At each end of a malt mill's hopper, something must lead the grain inward so that none lands on the end plate or spills past the rollers' ends. From the mill's middle, at the level of the plates' tops, the end wall's inner face crosses 78 mm out and leans outward 19.5° from upright; an M4 screw is available on its centre line, 37 mm up the slope. The two side walls lean outward 28.5°, on planes that cross 12.5 mm to either side. Panels 1.5 mm thick line their inner faces as far as 71 mm out, and beyond that the planes themselves are the walls. The rollers end 75.5 mm out, with their tops 4.5 mm below the datum and their axes 19.3 mm to either side, and must not be touched. Grain needs at least 40° from level to slide. It is dry, with only the malt's weight to bear; two a mill make 6,000 a year.

The end wall already has a screw, so I hang a plate from it and bend its lower part inward. It is 1.5 mm 5052-H32 sheet, laser cut, with a single 24° fold 25 mm up the end wall. The leg then lies 43.5° from upright, or 46.5° from level, and grain still slides.

The leg is 36 mm long and ends about 60 mm out on its upper face, so the grain drops over 15 mm inside the rollers' ends. Its lower edge clears the rollers by 3.8 mm.

Over most of the leg, the sides taper with the hopper and leave 0.5 mm to each wall, far less than a kernel. Beyond the lining panels the hopper is wider, so there the leg has ears that reach out to the walls themselves. Without them a slot of about 2 mm would stay open on each side. The upper tab runs to 52 mm up the end wall and has one 4.5 mm hole.

CAD program (CadQuery, mm):

```python
"""Deflector. Lies inside the end panel's tip and leads the grain in over the rollers."""

from math import cos, radians, sin, tan
import cadquery as cq

SHEET = 1.5
BEND_R = SHEET
SIDE_LEAN = 28.5
END_LEAN = 19.5
THROAT_X, THROAT_Y = 78, 12.5
PANEL_X = 71
SCREW_CLEAR = 4.5
TIP_SCREW = 37
DEFLECTOR_TOP, DEFLECTOR_KNEE, DEFLECTOR_LEG = 52, 25, 36
DEFLECTOR_BEND, DEFLECTOR_GAP = 24, 0.5
DEFLECTOR_EAR = 4  # from so far below the knee the leg reaches out to the side walls themselves, so that no kernel slips past
CORNER_R = 2


def wall(foot, lean):
    """A wall across the hopper's end: x runs along it, y up its slope, z outward."""
    return cq.Plane(foot, (0, 1, 0), (cos(radians(lean)), 0, -sin(radians(lean))))


END = wall((THROAT_X, 0, 0), END_LEAN)  # inside of the right end panel


def both_sides(*points):
    """The points, then their mirror images."""
    return [*points, *[(-x, y) for x, y in reversed(points)]]


fold = END.toWorldCoords((0, DEFLECTOR_KNEE, -SHEET - BEND_R))
back = wall(END.toWorldCoords((0, DEFLECTOR_KNEE)), END_LEAN)
turn = END_LEAN + DEFLECTOR_BEND
leg = wall(wall(fold, turn).toWorldCoords((0, 0, SHEET + BEND_R)), turn)


def edge(plane, y, inset=SHEET):
    """The point at height y of the plane, inset and a gap away from the side wall."""
    height = plane.toWorldCoords((0, y)).z
    x = THROAT_Y + height * tan(radians(SIDE_LEAN)) - (inset + DEFLECTOR_GAP) / cos(radians(SIDE_LEAN))
    return x, y


knee = edge(leg, 0)[0]
step = (PANEL_X + SHEET + DEFLECTOR_GAP - leg.origin.x) / leg.yDir.x  # where the leg comes between the side panels

face = (
    cq.Workplane(back)
    .polyline(both_sides((knee, 0), edge(back, DEFLECTOR_TOP - DEFLECTOR_KNEE)))
    .close()
    .moveTo(0, TIP_SCREW - DEFLECTOR_KNEE)
    .circle(SCREW_CLEAR / 2)
    .extrude(-SHEET)
    .edges(cq.selectors.ParallelDirSelector(back.zDir))
    .edges(">Z")
    .fillet(CORNER_R)
)

bend = (
    cq.Workplane(cq.Plane(back.origin, back.xDir, back.yDir * -1))
    .center(0, -SHEET / 2)
    .rect(2 * knee, SHEET)
    .revolve(DEFLECTOR_BEND, (0, -SHEET / 2 - BEND_R), (1, -SHEET / 2 - BEND_R))
)

lower = (
    cq.Workplane(leg)
    .polyline(
        both_sides(
            edge(leg, -DEFLECTOR_LEG),
            edge(leg, step),
            edge(leg, step, 0),
            edge(leg, -DEFLECTOR_EAR, 0),
            (knee, 0),
        )
    )
    .close()
    .extrude(-SHEET)
)

result = face.union(bend).union(lower)
```
